On a 70 kg indoor robot, each front castor hangs under the nose of a narrow arm, and needs something to spread its top plate. The datum is the castor's swivel axis.

- Castor: top plate 67 x 77 x 2.5 mm, with holes for M6 at 51.5 mm along and 61.5 mm across the robot. The wheel trails the axis by 20 mm and swivels freely.
- Arm: 20 mm wide, with a flat underside. Its middle lies 30.75 mm to the inner side of the axis, in line with the castor's inner holes. It has two M6 threads there, 12 mm deep and 51.5 apart.
- The castor's outer two holes have nothing above them.
- Up to 10 mm of height is free between arm and castor.
- Load: half the robot's weight, 350 N, on one wheel in hard braking.
- Damp mopping. 40 a year.

The arm reaches only the castor's inner two screws, so a plate must carry the outer two. I cut it from S235 by laser, 70 x 80 mm, which covers the castor's plate with 1.5 mm to spare all round, and zinc plate it against damp.

With the wheel swivelled outward, the load acts 30.75 + 20 - 10 = 40.75 mm from the arm's edge. That makes 350 x 40.75 = 14.3 N m on a 70 x 8 section, or 19 MPa. Strength would allow a thinner plate; the threads decide. The outer holes are tapped M6 in the plate itself, and 8 mm give them more than one diameter of thread. The inner holes are 6.6 mm clear, so those screws pass through and clamp castor, plate and arm together.

The model, in CadQuery:

```python
"""Castor seat."""

import cadquery as cq

CLEAR = {2: 2.4, 2.5: 2.9, 3: 3.4, 4: 4.5, 5: 5.5, 6: 6.6, 8: 9}  # ISO 273
CASTOR_HOLES = (51.5, 61.5)
CASTOR_BLOCK = (70, 80)
CASTOR_SEAT_T = 8


def grid(wide, high, at=(0, 0)):
    return [(at[0] + i * wide / 2, at[1] + j * high / 2) for i, j in ((1, 1), (-1, 1), (-1, -1), (1, -1))]


SEAT_OUTER, SEAT_INNER = grid(*CASTOR_HOLES)[:2], grid(*CASTOR_HOLES)[2:]

seat = (
    cq.Workplane("XY")
    .box(*CASTOR_BLOCK, CASTOR_SEAT_T, centered=(True, True, False))
    .edges("|Z")
    .fillet(6)
    .faces(">Z")
    .workplane(origin=(0, 0, CASTOR_SEAT_T))
    .pushPoints(SEAT_OUTER)
    .hole(6)
    .faces(">Z")
    .workplane(origin=(0, 0, CASTOR_SEAT_T))
    .pushPoints(SEAT_INNER)
    .hole(CLEAR[6])
)

result = seat
```
